- Earths the folded-back screen of one data cable to a steel tray, and keeps pressing as the cable's plastic creeps.
- The cable is 6 to 8 mm across, is pressed in by hand from above, and must come out again for rework. A tie elsewhere takes its pull.
- Cable axis: 14.5 to 15.5 mm above the tray's floor, straight over a 3.3 mm hole in that 1 mm floor.
- Room, from the hole's centre: 5 mm forward to a circuit board and 4 mm back to a bend, along the cable; the next cable is 16.2 mm to the side. A sliding lid passes 26.5 mm above the floor.
- Contact force: at least 5 N a side, without crushing the cable.
- Dry indoor air, bare zinc underneath.
- 480,000 a year.

One size has to hold 6 and 8 mm cables and follow their creep, so the clamp is a spring: hard stainless strip 301, 0.5 mm thick and 6 mm wide, blanked, formed on a multi-slide and tumbled. Bends have a 2 mm inside radius, four times the thickness, as hard strip cracks on tighter ones.

Two arms rise from a flat foot, which one blind rivet holds to the floor. They form a seat at 15 mm, level with the cable. At rest the seat is 4.6 mm wide, so a 6 mm cable pushes each arm out by about 0.7 mm and an 8 mm one by 1.7 mm. I estimate 6 to 15 N a side, to be tested. At 15 N the arm's root sees 15 x 14.75 / 0.25 = 885 MPa, which only hard strip bears.

Above the seat a 2.2 mm throat keeps the cable in, and the arms flare to a 7.2 mm mouth that guides it down.

CAD program (CadQuery, mm):

```python
"""Screen clamp."""

from math import tan
import cadquery as cq

RIVET_HOLE = 3.3
CLAMP_T = 0.5
CLAMP_R = 2
CLAMP_W = 6
CLAMP_FOOT, CLAMP_ARM = 6.1, ((1.3, 11), (2.7, 15), (1, 19), (3.8, 22.5))  # knee, seat, throat and mouth


def bent(t, r, *corners):
    """Section of a bent strip from the corners of its middle line; r is the inside radius."""
    points = [cq.Vector(*corner) for corner in corners]
    # ends of the straights on the middle line, each with its direction
    ends = [(points[0], (points[1] - points[0]).normalized())]
    for before, corner, after in zip(points, points[1:], points[2:]):
        come, go = (corner - before).normalized(), (after - corner).normalized()
        reach = (r + t / 2) * tan(come.getAngle(go) / 2)
        ends += [(corner - come * reach, come), (corner + go * reach, go)]
    ends.append((points[-1], (points[-1] - points[-2]).normalized()))

    left = [(p.x - d.y * t / 2, p.y + d.x * t / 2) for p, d in ends]
    right = [(p.x + d.y * t / 2, p.y - d.x * t / 2) for p, d in ends]

    section = cq.Workplane("XZ").moveTo(*right[0])
    for side in (left, right[::-1]):
        section = section.lineTo(*side[0])
        for start, end in zip(side[1:-1:2], side[2:-1:2]):
            section = section.lineTo(*start).tangentArcPoint(end, relative=False)
        section = section.lineTo(*side[-1])
    return section.close()


clamp = (
    bent(CLAMP_T, CLAMP_R, (0, CLAMP_T / 2), (CLAMP_FOOT, CLAMP_T / 2), *CLAMP_ARM)
    .extrude(CLAMP_W / 2, both=True)
    .mirror("YZ", union=True)
    .cut(cq.Workplane("XY").circle(RIVET_HOLE / 2).extrude(CLAMP_T))
)

result = clamp
```
